- Seals the rear cover of a pump gearbox against splash and standing mineral oil, vented to air.
- Datum: centre of the gearbox's rear face, Y up.
- Cover flange: 84 mm wide, 156 mm high. Its sides are upright to Y ±36, then lean in 10°; top and bottom are arcs of 130 mm radius, with 7 mm corners.
- Opening in the gearbox: two 73 mm circles at Y ±32, joined by a waist 52 mm wide.
- Six M6 bolts, tightened to 2.5 N m: (±27.5, ±68) and (±34, 0).
- Two 4 mm dowels at (−36, −11) and (36, 11) place the cover; the gasket must not disturb them.
- The cover should end up 0.8 to 0.9 mm off the gearbox.
- 300 a year, no cutting die.

Mineral oil rules out EPDM, so the sheet is NBR. A stock thickness of 1 mm, squeezed to 0.85 mm, lands in the middle of the allowed gap and gives 15% squeeze at the light bolt torque.

The outside follows the cover flange and the inside follows the opening, so all of the flange's face seals and no rubber hangs into the gear room. Away from the bolt and dowel holes, the narrowest land is about 5.5 mm, beside the two circles.

The bolt holes are 6.6 mm. The dowel holes are 4.5 mm, loose on purpose, because the dowels place the cover and the rubber only has to stay out of their way. Without a die, the outline is laser cut from sheet.

The model, in OpenSCAD:

```openscad
// Gasket.

$fn = 96;

CENTRES = 64;
SHAFTS = [[0, -CENTRES / 2], [0, CENTRES / 2]];  // drive shaft below, lay shaft above
CLEAR = [[4, 4.5], [6, 6.6], [8, 9], [10, 11]];  // ISO 273
BOX_KNEE = 36;
BOX_LEAN = 10;
BOX_CROWN = 130;
KNEE_R = 50;
BLEND = 3;
ROOM_D = 73;
WAIST_W = 52;
BACK_BOLTS = [for (s = [-1, 1], p = [[27.5, -68], [34, 0], [27.5, 68]]) [s * p[0], p[1]]];
BACK_W = 84;
BACK_H = 156;
BACK_R = 7;
GASKET_T = 1;
BACK_PINS = [[-36, -11], [36, 11]];
BACK_PIN_D = 4;
EPS = 0.1;

// Upright sides that lean in beyond the shafts, under a shallow crown.
module box_outline(width, height, corner) {
    lean = height / 2 * tan(BOX_LEAN);
    knee_x = width / 2 - KNEE_R;
    knee_y = BOX_KNEE - KNEE_R * tan(BOX_LEAN / 2);
    side = [
        [width / 2 - lean, -BOX_KNEE - height / 2],
        for (a = [-BOX_LEAN:0]) [knee_x + KNEE_R * cos(a), -knee_y + KNEE_R * sin(a)],
        for (a = [0:BOX_LEAN]) [knee_x + KNEE_R * cos(a), knee_y + KNEE_R * sin(a)],
        [width / 2 - lean, BOX_KNEE + height / 2]
    ];
    offset(r = corner) offset(delta = -corner)
        intersection() {
            polygon(concat(side, -side));
            translate([0, BOX_CROWN - height / 2]) circle(BOX_CROWN, $fn = 360);
            translate([0, height / 2 - BOX_CROWN]) circle(BOX_CROWN, $fn = 360);
        }
}

module room_outline() {
    offset(r = -2 * BLEND) offset(delta = 2 * BLEND) {
        for (p = SHAFTS)
            translate(p) circle(d = ROOM_D, $fn = 180);
        square([WAIST_W, CENTRES], center = true);
    }
}

difference() {
    linear_extrude(GASKET_T)
        box_outline(BACK_W, BACK_H, BACK_R);
    translate([0, 0, -EPS])
        linear_extrude(GASKET_T + 2 * EPS) {
            room_outline();
            for (p = BACK_BOLTS)
                translate(p) circle(d = lookup(6, CLEAR));
            for (p = BACK_PINS)
                translate(p) circle(d = lookup(BACK_PIN_D, CLEAR));
        }
}
```
